Design the fixed upright fin for the left end of a light aircraft's tailplane; it keeps the nose into the wind and needs at least 0.04 m² of side area. The tailplane ends in a flat face. Its streamlined section is 128 mm long and 17 mm thick, thickest 44 mm behind its leading edge. From that thickest point, the datum, two 12 mm spar tubes lie 16 mm ahead and 16 mm aft, and both stick out 15 mm beyond the face. Gusts press on the fin with up to 20 N from either side. It stands in rain, and weight this far aft is unwelcome. The yearly need is 12.

Area at low weight, and a firm hold on two short spar ends, settle this piece. It is sintered in PA12, which gives a hollow double-curved blade without a tool.

The blade is 370 mm high, with a chord of 150 mm at the middle and 96 at both ends, about 0.048 m² in all. It is 13 mm thick at the middle and leans outward 3° at the top. The side skins are 1.3 mm where the section is thickest, 1.1 mm toward the nose and 2 mm or more toward the trailing edge.

An 18 mm stub continues the tailplane's section to the blade's middle plane. Two 12.2 mm sockets, 16 mm deep, take the spars with a glue line of 0.1 mm. The 24 mm of blade around the joint stay solid, so the spars' load enters full material and not a thin skin.

That leaves two separate hollows. A 4.5 mm hole joins them through the solid part, and another opens the lower one at the bottom, to let powder out after printing and water later. Those two alone are not enough: with the bottom hole as the only way to the outside, no air can follow. Water then hangs in it as in a straw closed at the top, and the upper hollow, a dead end of about 140 cm³, can keep some 60 g of powder. So a third 4.5 mm hole goes through the outboard skin 10 mm below the top, and is left open. It lets air in behind the water, and the powder can be blown out from both ends.

CAD program (build123d, mm):

```python
"""Left fin. X points inboard, Y aft, Z up; the origin is level with the datum, 18 mm outboard of the tailplane's face."""

import math
from functools import cache
from build123d import *

X = Vector(1, 0, 0)
Z = Vector(0, 0, 1)
BOND = 0.1  # glue line


def sin(degrees):
    return math.sin(math.radians(degrees))


def cos(degrees):
    return math.cos(math.radians(degrees))


TAIL_FOIL = (44, 84, 8.5)
TAIL_END = 555
TAIL_SPAR_D = 12
TAIL_SPARS = (-16, 16)
SOCKET = 16
FIN_X, FIN_CANT, THIN = 573, 3, 1.2
FIN_ROWS = [(-188, 8, 36, 60, 5), (-162, 5, 42, 70, 6), (-86, 2, 48, 86, 6.5), (0, 0, 52, 98, 6.5), (86, 6, 48, 86, 6.5), (157, 14, 42, 70, 6.5), (182, 19, 36, 60, 5.5)]  # height, sweep, front, rear, half thickness


def room(x0=-1500, x1=1500, y0=-1500, y1=1500, z0=-1500, z1=1500, on=Plane.XY):
    (x0, x1), (y0, y1), (z0, z1) = sorted((x0, x1)), sorted((y0, y1)), sorted((z0, z1))
    return Solid.make_box(x1 - x0, y1 - y0, z1 - z0, Plane(on.from_local_coords((x0, y0, z0)), x_dir=on.x_dir, z_dir=on.z_dir))


def peg(start, way, d, length):
    return Solid.make_cylinder(d / 2, length, Plane(Vector(start), z_dir=Vector(way)))


def teardrop(front, rear, half, full=(2, 2.2), at=(0, 0, 0), on=Plane.XY):
    """A streamlined outline, thickest at "at": round toward -Y, drawn out toward +Y. The higher "full", the longer it stays thick."""
    points = []
    for k in range(28):
        c, s = cos(k * 360 / 28), sin(k * 360 / 28)
        across = math.copysign(half * max(1 - abs(c) ** full[c < 0], 0) ** (0.5 if c > 0 else 0.7), s)
        points.append(on.from_local_coords(Vector(at) + (across, -c * (front if c > 0 else rear), 0)))
    return Wire([Edge.make_spline(points, periodic=True, parameters=list(range(29)))])


def aerofoil(front, rear, half, length, at=0, on=Plane.XY, full=(2.4, 1.8)):
    return Solid.extrude(Face(teardrop(front, rear, half, full, (0, 0, at), on)), on.z_dir * length)


@cache
def make_right_fin():
    cant = Plane((0, 0, 0), x_dir=(cos(FIN_CANT), 0, -sin(FIN_CANT)), z_dir=(sin(FIN_CANT), 0, cos(FIN_CANT)))
    blade = lambda rows, wall: Solid.make_loft([teardrop(front - 2 * wall, rear - 14 * wall, half - wall, (2.2, 1.8), (0, sweep, z), cant) for z, sweep, front, rear, half in rows])
    span = Plane((0, 0, 0), x_dir=-Z, z_dir=X)
    with BuildPart() as fin:
        add(blade(FIN_ROWS, 0))
        hollow = blade(FIN_ROWS, THIN + 0.1)
        add([hollow & room(z0=low, z1=high, on=cant) for low, high in ((FIN_ROWS[0][0] + 3, -12), (12, FIN_ROWS[-1][0] - 3))], mode=Mode.SUBTRACT)
        add(aerofoil(*TAIL_FOIL, FIN_X - TAIL_END, TAIL_END - FIN_X, span))
        add([peg((TAIL_END - FIN_X, y, 0), X, TAIL_SPAR_D + 2 * BOND, SOCKET) for y in TAIL_SPARS], mode=Mode.SUBTRACT)
        add([peg(cant.from_local_coords((0, y, z)), cant.z_dir, 4.5, length) for y, z, length in ((10, FIN_ROWS[0][0] - 1, 8), (0, -14, 28))], mode=Mode.SUBTRACT)  # drains
        add(peg(cant.from_local_coords((0, 17, FIN_ROWS[-1][0] - 10)), cant.x_dir, 4.5, 10), mode=Mode.SUBTRACT)  # vent, through the outboard skin
    return fin.part


shape = make_right_fin()

with BuildPart() as left:
    add(shape)
    mirror(about=Plane.YZ, mode=Mode.REPLACE)

result = left.part
```
